At the end of each arm of a heavy drone, an upright member carries two motors, one facing up and one facing down.

Datum: the member's centre, z along the rotor axis, x toward the body.
- Each motor plugs in with a spigot 114.2 mm in diameter and 34 mm long. Six M6 screws hold it radially, 22 mm from the end face, 60° apart, the first toward x.
- The arm's collar, 107.95 mm outside, meets the side at mid-height and is shaped to suit.
- The arm's skin reaches 62 mm above and below the centre. At least 55 mm must stay free between it and each motor, for leads.
- Each propeller sits 120 mm beyond its end face; the two must be at least 450 mm apart.
- Each motor brings up to 975 N of thrust and 75 N m, alone or together.
- Outdoors, in spray mist; 120 a year.

A tube 250 mm long puts the propellers 490 mm apart and leaves 125 − 62 = 63 mm for the leads.

I take drawn 6061-T6 tube, 120.65 × 4.76 mm. Its bore of 111.1 mm is opened to 114.5 mm for 36 mm at each end, which gives the spigot 0.3 mm of clearance and a true seat. That leaves 3.07 mm of wall.

The six screws share torque and thrust: 75,000 / 59 / 6 = 212 N and 975 / 6 = 163 N, together about 267 N each. On 6 × 3.07 mm that is 15 MPa, so the wall has plenty in hand. The screw holes are 6.4 mm, and a small chamfer leads the spigot in. A 20 mm vent opens toward the arm.

The tube is faced and bored on the lathe, drilled in a jig, and anodised after the collar is welded on, with both seats masked.

The part in CadQuery (millimetres):

```python
"""Column."""

import cadquery as cq

COLUMN_D, COLUMN_WALL, COLUMN_L, COLUMN_SEAT, COLUMN_SCREW_Z, COLUMN_VENT = 120.65, 4.76, 250, 114.5, 103, 20
SPIGOT_L = 34

column = (
    cq.Workplane("XY")
    .circle(COLUMN_D / 2)
    .circle(COLUMN_D / 2 - COLUMN_WALL)
    .extrude(COLUMN_L / 2, both=True)
)
for end in (">Z", "<Z"):
    column = column.faces(end).workplane().hole(COLUMN_SEAT, SPIGOT_L + 2)
column = column.faces("<Z or >Z").edges(cq.selectors.RadiusNthSelector(0)).chamfer(0.5)

screws = (
    cq.Workplane("YZ")
    .pushPoints([(0, -COLUMN_SCREW_Z), (0, COLUMN_SCREW_Z)])
    .circle(3.2)
    .extrude(COLUMN_D / 2 + 10, both=True)
)
for angle in (0, 60, 120):
    column = column.cut(screws.rotate((0, 0, 0), (0, 0, 1), angle))

column = column.cut(cq.Workplane("YZ").circle(COLUMN_VENT / 2).extrude(COLUMN_D / 2 + 10))

result = column
```
